- Fixed bracket that guides and locks the tilt of a couch on which a person lies.
- Datum: the guide screw's axis, which lies across the machine.
- Guide screw: M10 thread, 16 mm long. Locking plunger: M16 x 1.5 thread, 16 mm long, parallel to it and 30 mm ahead.
- Couch's pivot: parallel to the datum, 845 mm behind it and 20 mm above.
- Supporting cross tube: 60 mm square, its front face 35 mm behind the datum and its top 10 mm below.
- At the lowest tilt, the couch's beam comes down to 44 mm above the datum. Fingers need 25 mm there (EN 349).
- Load: 1.3 kN downward at the plunger.
- Outdoors, 40 a year.

Both threads are 16 mm long, so I take 16 mm S355 plate and use all of each thread. The part then needs no welded bosses.

The laser cuts a hook that saddles the tube, with 46 mm of flat contact on its front and 46 mm on its top, past the tube's rounded corner. The 1.3 kN acts 65 mm ahead of the tube, which makes 85 N m. Two faces at a right angle take that well, and they place the lug for welding.

The nose is rounded at 17 mm radius about the plunger. Under the lowered beam that leaves 27 mm, more than the 25 mm for fingers.

The two holes are drilled and tapped only after welding, measured from the couch's pivot, since weld distortion would otherwise shift the locking positions.

CAD program (FreeCAD, mm):

```python
"""Tilt lug."""

import FreeCAD as App
import Part
from FreeCAD import Vector

CARRIER = 60
HEAVY = 16
MAST_Y = 1500
LUG_HEIGHT_TO_PIN = 30
CARRIER_FRONT = 720
TILT_RADIUS = 845
INDEX_RADIUS = 875
TILT_DROP = 20  # of the guide screw and plunger below the pivot; it keeps the finger gap under the couch's beam at the lowest tilt


def through(part, points, diameter, thickness):
    return part.cut([Part.makeCylinder(diameter / 2, thickness, Vector(x, y, 0)) for x, y in points])


def make_tilt_lug():
    """About the guide screw, X to the rear; it saddles the carrier's front tube, and holds the index plunger in its nose."""
    face, top, nose, plunger = CARRIER_FRONT - CARRIER / 2 - MAST_Y + TILT_RADIUS, TILT_DROP - LUG_HEIGHT_TO_PIN, 17, TILT_RADIUS - INDEX_RADIUS
    seat = CARRIER - 8
    points = [(plunger, -nose), (0, -nose), (face - 12, top - seat), (face, top - seat), (face, top), (face + seat, top), (face + seat, top + 12), (face, nose), (plunger, nose)]
    sides = Part.makePolygon([Vector(x, y, 0) for x, y in points])
    end = Part.Arc(Vector(plunger, nose, 0), Vector(plunger - nose, 0, 0), Vector(plunger, -nose, 0)).toShape()
    lug = Part.Face(Part.Wire(sides.Edges + [end])).extrude(Vector(0, 0, HEAVY))
    lug = through(lug, [(0, 0)], 10, HEAVY)
    lug = through(lug, [(plunger, 0)], 16, HEAVY)
    return lug


result = make_tilt_lug()
Part.show(result)
```
